A tool changer has to be mounted on a small robot's flange, which follows ISO 9409-1-31.5-4-M5: a 20 mm recess, four M5 threads 8 mm deep on a 31.5 mm circle at 45°, and a 5 mm pin on the same circle at 0°. The changer has a flat 56 mm square foot, 6 mm thick, with four 4.5 mm holes at 23 mm either side of both centrelines. When the wrist is bent right back and turned, anything within 10 mm of the flange's face and more than 52 mm from its axis hits the forearm. The joint sees up to 19 N m of bending and 12 N m of twist in dry indoor use, and 100 are needed a year.

The two screw patterns don't match, so a plate has to carry both. It is 10 mm thick in 6061, which gives the changer's M4 screws full threads: an M4 × 14 reaches 8 mm in.

The M5 heads are sunk 5.5 mm, so that the changer lies flat over them. That leaves 4.5 mm under each head, and an M5 × 12 enters the flange by 7.5 mm. Bending of 19 N m pulls hardest when it acts along a diagonal of the four screws: one of them then takes 19 / 0.0315 = 600 N.

A spigot 19.96 mm across and 3 mm high centres the plate, and a 5.1 mm hole over the pin sets its angle. The outline is 60 × 90 mm. Its corners have a radius of 10 mm, which brings their reach to 50.3 mm and past the forearm. Spigot, seat and pin hole are milled from flat bar in one set-up.

The part in CadQuery (millimetres):

```python
"""Tool plate."""

import cadquery as cq

CLEARANCE = {3: 3.4, 4: 4.5, 5: 5.5, 6: 6.6, 8: 9, 10: 11}
SLIP = 0.04  # play of a spigot in its bore

DOWEL = 5
FLANGE_PCD = 31.5
FLANGE_RECESS = 20
TOOL_PLATE, TOOL_PLATE_T, TOOL_SPIGOT = (60, 90, 10), 10, 3  # the corners' radius keeps them within 52 mm of the axis, clear of the forearm
CHANGER_SCREWS = (23, 23)


def make_tool_plate():
    length, width, radius = TOOL_PLATE
    plate = (
        cq.Workplane("XY")
        .box(length, width, TOOL_PLATE_T, centered=(True, True, False))
        .edges("|Z")
        .fillet(radius)
        .faces("<Z")
        .workplane(origin=(0, 0, 0))
        .circle((FLANGE_RECESS - SLIP) / 2)
        .extrude(TOOL_SPIGOT)
        .faces("<Z")
        .edges()
        .chamfer(0.3)
    )
    return (
        plate.faces(">Z")
        .workplane(origin=(0, 0, 0))
        .polarArray(FLANGE_PCD / 2, 45, 360, 4)
        .cboreHole(CLEARANCE[5], 9.5, 5.5)
        .faces(">Z")
        .workplane(origin=(0, 0, 0))
        .pushPoints([(FLANGE_PCD / 2, 0)])
        .hole(DOWEL + 0.1)
        .faces(">Z")
        .workplane(origin=(0, 0, 0))
        .rarray(2 * CHANGER_SCREWS[0], 2 * CHANGER_SCREWS[1], 2, 2)
        .hole(4)
    )


result = make_tool_plate()
```
